- Adds inertia to the flywheel of a ball shooter, so that a shot costs little speed. Each piece must add at least 4 × 10⁻⁵ kg m².
- Shaft: hexagon, 7 mm across flats, with one flat facing to the side.
- It lies flat against the end of a rubber-treaded wheel, 72 across. The tread alone may touch the ball.
- Two M4 bolts clamp the whole rotor together, 8 mm to the side and 8 up from the axis, and opposite.
- A shaft bearing starts 15 mm from the wheel's end.
- Speed: 4,500 rpm, at most 6,000. It must run true.
- Needed: 2 a year, one for each end.

Inertia grows with the fourth power of diameter, so I go almost to the tread and keep the disc thin. At 68 mm it stays 2 mm below the rubber all round.

In steel 3 mm thick it weighs 85 g and adds ½ × 0.085 × 0.034² = 4.9 × 10⁻⁵ kg m². The same disc in aluminium would give a third of that. I take stainless 304, which needs no coating that could flake at speed. The remaining 12 mm to the bearing is left for a spacer.

The blank and its two 4.3 mm bolt holes are laser cut. The centre must be true to the rim, or the rotor shakes. So the disc is held by its rim in soft jaws, drilled on the lathe and then broached to a 7.05 hexagon. The bolts make disc and wheels one body.

The model, in CadQuery:

```python
"""Inertia disc."""

import math
import cadquery as cq

M4_CLEAR = 4.3
HEX_BOUGHT = 7.05
MOTOR_SQUARE = 16
DISC_D = 68
DISC_T = 3
FLY_BOLTS = [(k * MOTOR_SQUARE / 2, k * MOTOR_SQUARE / 2) for k in (-1, 1)]  # clamp discs and wheels into one rotor


def polar(r, angle, centre=(0, 0)):
    return centre[0] + r * math.cos(math.radians(angle)), centre[1] + r * math.sin(math.radians(angle))


def hexagon(across_flats):
    """A shaft's section, with a flat toward +x."""
    return cq.Workplane("XY").polyline([polar(across_flats / math.sqrt(3), 30 + 60 * k) for k in range(6)]).close()


def make_inertia_disc():
    return (
        cq.Workplane("XY")
        .circle(DISC_D / 2)
        .pushPoints(FLY_BOLTS)
        .circle(M4_CLEAR / 2)
        .extrude(DISC_T)
        .cut(hexagon(HEX_BOUGHT).extrude(DISC_T))
    )


result = make_inertia_disc()
```
